A fixing on a robot's leg with two tasks: it holds a control cable's end, and it touches a plastic stop on the hull before the leg can hit the shell.

- Datum: centre of the leg tube, in a plane square to it; x toward the hull, z toward the leg's upper side.
- Leg: aluminium box tube, 40 mm in x, 50 mm in z, corners 6 mm. A cover lies on its upper side and reaches down both flanks to about z = 11 mm, 2.4 mm thick.
- Cable end: M16 fitting parallel to the leg at x = 52, z = 34 mm, with two nuts 24 mm across flats. It goes in from the upper side with its rod attached.
- Hull stop: must be met at about x = 92, z = 20 mm.
- Loads: 1.4 kN along the cable, both ways; about 0.5 kN from the stop.
- Wet and muddy.
- Quantity: 120 a year.

Both tasks lie in one plane across the leg, so one flat plate does them: 20 mm 6061-T6, laser cut and welded on.

The cover rules out the tube's upper side. The plate therefore wraps the lower corner, with weld along 32 mm of the underside and 30 mm of the hull side. Two faces resist the cable's twist better than one.

Beside the tube the section is 40 × 20 mm. There 1.4 kN gives 45 N m of bending and 68 N m of twist, together about 34 MPa, well below what welded 6061 bears.

A 16.4 mm slot opens toward the upper side, so the cable's fitting drops in with its rod attached. Beyond the slot the plate runs out to a nose, rounded at 14 mm, which meets the stop at x = 92. The round tip slides on the plastic instead of digging in.

CAD program (CadQuery, mm):

```python
"""Cable lug. It is welded round the tube's lower corner, and has a slot for the tilt cable's fitting and a nose for the leg stop."""

import math
import cadquery as cq


def sin(degrees):
    return math.sin(math.radians(degrees))


def cos(degrees):
    return math.cos(math.radians(degrees))


KINGPIN_LEAN, TILT_SLOPE = 21, 44
KNEE_ANGLE = 57
FOOT_LONG = 86
UP = cq.Vector(0, -sin(KINGPIN_LEAN), cos(KINGPIN_LEAN))  # along the kingpin
TILT = cq.Vector(cos(TILT_SLOPE), 0, -sin(TILT_SLOPE))  # along the tilt axis, down toward the tyre
FOOT_SKEW = KNEE_ANGLE - math.degrees(UP.getAngle(TILT * -1))  # by so much the foot's barrel is out of square with the shin
BALL_LIFT = 10
LUG_T = 20
BULKHEAD_SLOT = 16.4
LEG_W = 40
LEG_H = 50
LEG_R = 6
LUG_REACH = 52
LUG_NOSE = 98


def rounded_plate(thickness, *corners):
    """A plate, centred on the XZ plane, through corners (x, z) or (x, z, radius)."""
    plate = (
        cq.Workplane("XZ", origin=(0, thickness / 2, 0))
        .polyline([c[:2] for c in corners])
        .close()
        .extrude(thickness)
    )
    for corner in corners:
        if len(corner) > 2:
            x, z, radius = corner
            plate = plate.edges("|Y").edges(cq.selectors.NearestToPointSelector((x, 0, z))).fillet(radius)
    return plate


LEVER_BALL_UP = FOOT_LONG / 2 + 1 - BALL_LIFT  # along the tilt axis, from the foot's middle
ROD_OFFSET = LEVER_BALL_UP * cos(FOOT_SKEW)  # the tilt rod runs so far above the tube's middle

side, under, top = LEG_W / 2, -LEG_H / 2, ROD_OFFSET + 13
lug = rounded_plate(
    LUG_T,
    (-12, under),
    (-12, under - 10, 4),
    (side + 18, under - 10, 20),
    (LUG_NOSE, ROD_OFFSET - 14, 14),
    (LUG_REACH + 18, top, 6),
    (LUG_REACH - 17, top, 4),
    (side + 10, 5, 10),
    (side, 5),
    (side, under, LEG_R),
)
slot = (
    cq.Workplane("XZ", origin=(0, LUG_T / 2, 0))
    .center(LUG_REACH, ROD_OFFSET + 15)
    .slot2D(30 + BULKHEAD_SLOT, BULKHEAD_SLOT, 90)
    .extrude(LUG_T)
)

result = lug.cut(slot)
```
